A strain wave reducer sits in a bore in a robot's elbow, and its grease must stay in. The bore's floor has open holes: two M4 threads and two 4 mm pin holes, all within 20 mm of the axis.

Needed is a barrier between reducer and floor:
- bore 80 mm, floor milled flat;
- twelve M3 screws on a 74 mm circle, evenly spaced, pass through the reducer into the floor and clamp the barrier;
- the reducer's back has an O-ring, 62 mm inside with a 1.5 mm cord, which needs a smooth track;
- the joint carries 70 N m at peak through this clamped face, so the screws must not lose tension;
- at most 1 mm of depth, the same all over, because it shifts the gear;
- 600 a year.

A soft gasket would seal the holes, but it would creep under the screws, and those carry 70 N m by friction. The barrier therefore has to be metal, with the O-ring doing the sealing.

I cut a plain disc by laser from 0.61 mm stainless 304 shim. Rolled shim has an even thickness and a smooth surface for the O-ring, and stainless needs no coating that could vary either. The floor supports the disc everywhere except over the small holes, so it needn't be thicker.

The disc is 79.7 mm across and drops into the 80 mm bore. Twelve 3.4 mm holes clear the screws. They start 35.3 mm from the axis, outside the O-ring's track, so the middle stays closed. Deburring is essential, since a burr would hold the reducer off its seat.

CAD program (build123d, mm):

```python
"""J3 sealing plate. Keeps the J3 reducer's grease from the threads in the elbow's web."""

import math
from collections import namedtuple
from build123d import *

Round = namedtuple("Round", "x y r")
Flat = namedtuple("Flat", "name way level high view")
Groove = namedtuple("Groove", "name way top depth d width sweep")  # round the y axis; d: its middle line
Slot = namedtuple("Slot", "name way top depth width ends")


def circle_of(pcd, angles, centre=(0, 0)):
    """Spots on a bolt circle: so many at even steps, or at the angles listed."""
    angles = [360 * k / angles for k in range(angles)] if isinstance(angles, int) else angles
    return [(centre[0] + pcd / 2 * math.cos(math.radians(a)), centre[1] + pcd / 2 * math.sin(math.radians(a))) for a in angles]


LEAD_IN = 0.5
PITCH = {3: 0.5, 4: 0.7, 5: 0.8, 6: 1, 8: 1.25, 10: 1, 12: 1}
CLEAR = {3: 3.4, 4: 4.5, 5: 5.5, 8: 9}
Hat = namedtuple("Hat", "od ring nose pcd angles screw spline_d spline_pcd spline_screws pilot wave shaft o_ring")
HAT_17 = Hat(80, 19, 4, 74, 12, 3, 60, 54, 12, 44, (-14, -5), 10, 62)
SEALING_PLATES = {"J3": 0.61, "J5": 1.9}  # close the grease rooms from behind


def side(y):
    """The plane at y in which side views are drawn: its x and y are the link's x and z."""
    return Plane.XZ.offset(-y)


def tangents(rings):
    """The straight runs, as pairs of points, from each (centre, radius) to the next."""
    runs = []
    for (a, ra), (b, rb) in zip(rings, rings[1:] + rings[:1]):
        turn = math.atan2((b - a).Y, (b - a).X) - math.acos((ra - rb) / (b - a).length)
        out = Vector(math.cos(turn), math.sin(turn))
        runs.append((a + out * ra, b + out * rb))
    return runs


def outline(view, inset=0.0):
    """The closed wire of a view, inset from it."""
    runs, rings = tangents([(Vector(c[:2]), c.r if isinstance(c, Round) else 0) for c in view]), []
    for c, before, after in zip(view, runs[-1:] + runs, runs):
        centre, r = Vector(c[:2]), c[2]
        if not isinstance(c, Round):
            u, v = ((b - a).normalized() for a, b in (before, after))
            centre, r = centre + (v - u) * r / abs(u.cross(v).Z), math.copysign(r, u.cross(v).Z)
        rings.append((centre, r - inset))
    runs, edges = tangents(rings), []
    for (a, b), (c, _) in zip(runs, runs[1:] + runs[:1]):
        edges += [Edge.make_line(a, b), Edge.make_tangent_arc(b, b - a, c)]
    return Wire(edges)


def direction(way):
    return Vector(*((way[1] == a) * (1 if way[0] == "+" else -1) for a in "XYZ"))


def point(way, level, spot):
    values = list(spot[:2])
    values.insert("XYZ".index(way[1]), level)
    return Vector(*values)


def tap_drill(cut):
    """Diameter and depth of the hole that a thread is tapped in."""
    return cut.d - PITCH[cut.d], cut.depth + {"tap": 2.5, "tap flat": 1.7, "tap through": 0}[cut.how] * PITCH[cut.d]


def groove_plan(cut):
    with BuildSketch() as plan:
        if isinstance(cut, Slot):
            SlotCenterPoint((Vector(cut.ends[0]) + Vector(cut.ends[1])) / 2, cut.ends[1], cut.width)
        elif cut.sweep == 360:
            Circle((cut.d + cut.width) / 2)
            Circle((cut.d - cut.width) / 2, mode=Mode.SUBTRACT)
        else:
            SlotArc(Edge.make_three_point_arc(*circle_of(cut.d, (-cut.sweep / 2, 0, cut.sweep / 2))), cut.width)
    return plan.face()


def level_plane(way, level):
    """The plane at a level of an axis, in which spots and views are drawn."""
    return {"X": Plane.YZ.offset(level), "Y": side(level), "Z": Plane.XY.offset(level)}[way[1]]


def cutters(cut):
    """What a machined feature takes away."""
    out = direction(cut.way)
    if isinstance(cut, Flat):
        return [Solid.extrude(Face(level_plane(cut.way, cut.level) * outline(cut.view)), out * cut.high)]
    if isinstance(cut, (Groove, Slot)):
        return [Solid.extrude(level_plane(cut.way, cut.top) * groove_plan(cut), out * -cut.depth)]
    if cut.how == "spigot":
        return [Plane(point(cut.way, cut.top, s), z_dir=out) * ring(cut.d, cut.d + 8, -cut.depth, 0.1) for s in cut.spots]
    r = cut.d / 2
    if cut.how == "bore":
        section = [(r + LEAD_IN + 0.1, 0.1), (r, -LEAD_IN), (r, -cut.depth)]
    elif cut.how == "sink":
        section = [(r + 0.1, 0.1), (r - cut.depth, -cut.depth)]
    else:
        section = [(r, 0.1), (r, -cut.depth)]
    tip = -cut.depth
    if cut.how in ("tap", "tap flat"):
        d, depth = tap_drill(cut)
        section, tip = section + [(d / 2, -cut.depth), (d / 2, -depth)], -depth - 0.3 * d * (cut.how == "tap")
    elif cut.how == "ream":
        section, tip = section + [(r - 0.1, -cut.depth), (r - 0.1, -cut.depth - 0.6)], -cut.depth - 0.6 - 0.6 * (r - 0.1)
    tool = Solid.revolve(Face(Wire.make_polygon([(x, 0, z) for x, z in [(0, 0.1), *section, (0, tip)]])), 360, Axis.Z)
    return [Plane(point(cut.way, cut.top, s), z_dir=out) * tool for s in cut.spots]


def machine(cuts):
    """Takes machined features off the part being built, one after the other."""
    for cut in cuts:
        add(cutters(cut), mode=Mode.SUBTRACT)


def turned(section):
    """A body of revolution about z from its half section of (diameter, z)."""
    with BuildPart() as body:
        with BuildSketch(Plane.XZ):
            Polygon(*[(d / 2, z) for d, z in section], align=None)
        revolve(axis=Axis.Z)
    return body.part


def ring(bore, outside, z0, z1):
    return turned([(bore, z0), (outside, z0), (outside, z1), (bore, z1)])


def disc_blank(d, spots=(), bore=0):
    with BuildSketch() as blank:
        Circle(d / 2)
        if bore:
            Circle(bore / 2, mode=Mode.SUBTRACT)
        if spots:
            with Locations(*spots):
                Circle(CLEAR[3] / 2, mode=Mode.SUBTRACT)
    return blank.sketch


def sealing_blank(u, angles=()):
    return disc_blank(u.od - 0.3, circle_of(u.pcd, angles))


blank = sealing_blank(HAT_17, HAT_17.angles)
thickness = SEALING_PLATES["J3"]
cuts = ()

with BuildPart() as piece:
    extrude(blank, amount=thickness, dir=(0, 0, 1))
    machine(cuts)

result = piece.part
```
